A low transport robot has two upright lengthwise members that join its base plate to its lift and wheel arms. Design one; 400 are needed a year. Heights are from the base plate's top, lengths from the wheel axle.
- The lift's four seats lie on the two members, 112 mm high, from 75 to 215 mm each way. Each carries up to 4.2 kN, shared with a second support.
- The inner end of a 25 mm pivot pin sits 200 mm each way, 40 mm high, and presses down with up to 2.7 kN.
- Above each pin, two M6 screws with 10 mm heads must be driven through the member, at 181 and 219 mm, 59.5 mm high.
- A wheel motor, 80 mm square, crosses at the axle. Its axis is 70 mm high and moves 9 mm up and 5 mm down.
- Cross bars lie on top from 310 to 325 mm each way.
- A sheet tray passes over the front ends. It begins 360 mm ahead of the axle, its underside is 91 mm high, and its lower rear edge is bent to an outside radius of 4 mm.

The member is a flat upright, so I laser-cut it from 6 mm S235 and weld it to the base plate. It is 840 mm long and 112 mm high, which brings its top edge straight under the lift's seats and the cross bars. Its ends slope down to pass under the tray. The slope's corner lies at 375 mm, 70 mm high, which gives 3.5 mm of clearance to the tray's bend; with the corner at 385 mm, the front slope would cut 0.05 mm into it.

The motor needs an open notch. At 96 mm it leaves 8 mm on each side, and its floor, 20 mm up, stays 5 mm below the motor at its lowest.

The 25 mm pin holes are reamed after welding, in line with the pin's other support, because welding would pull them out of line. The model shows them finished; the laser cuts them at 24 mm. Bearing pressure is low: 2,700 / (25 × 6) = 18 MPa. Two 12 mm holes above each pin pass the screw heads and the driver.

Four windows, 60 mm high, save about 0.7 kg and leave 26 mm of plate above and below.

The model, in CadQuery:

```python
"""Web, drawn flat: x is the length from the wheel axle, and y the height above the ground, which lies 30 below the base plate's top."""

import cadquery as cq

CLEARANCE = 25
BASE_T = 5
BASE_TOP = CLEARANCE + BASE_T
WEB_T = 6
WEB_TOP = 142
WEB_NOSE = ((420, 45), (375, 100), (340, WEB_TOP))  # the upper slope clears the tray's bend by 3.5
WEB_WINDOWS, WEB_WINDOW_H, WEB_KEY_HOLE = ((122, 76), (268, 56)), 60, 12  # each window: place, length
MOTOR_BAY = (96, 50)  # notch in each web: width, floor
PIVOT_Y = 200
PIVOT_Z = 70
PIVOT_D = 25
KEEPER = (60, 22, 5)
KEEPER_DEPTH = 4
KEEPER_SCREWS = 38
BOTH = (1, -1)

KEEPER_Z = PIVOT_Z + PIVOT_D / 2 - KEEPER_DEPTH + KEEPER[1] / 2
KEEPER_HOLES = [(PIVOT_Y + i * KEEPER_SCREWS / 2, KEEPER_Z) for i in BOTH]

half = [(WEB_NOSE[0][0], BASE_TOP), *WEB_NOSE]
web = (
    cq.Workplane("XY")
    .polyline(half + [(-y, z) for y, z in half[::-1]])
    .close()
    .pushPoints([(end * PIVOT_Y, PIVOT_Z) for end in BOTH])
    .circle(PIVOT_D / 2)
    .pushPoints([(end * y, z) for end in BOTH for y, z in KEEPER_HOLES])
    .circle(WEB_KEY_HOLE / 2)  # lets the two screws above each pin and their driver through
    .extrude(WEB_T)
)

motor_bay = (
    cq.Workplane("XY", origin=(0, MOTOR_BAY[1] + 100, 0))
    .rect(MOTOR_BAY[0], 200)
    .extrude(WEB_T)
    .edges("|Z")
    .fillet(10)
)
web = web.cut(motor_bay)

for y, length in WEB_WINDOWS:
    windows = (
        cq.Workplane("XY", origin=(0, (BASE_TOP + WEB_TOP) / 2, 0))
        .pushPoints([(end * y, 0) for end in BOTH])
        .rect(length, WEB_WINDOW_H)
        .extrude(WEB_T)
        .edges("|Z")
        .fillet(15)
    )
    web = web.cut(windows)

result = web
```
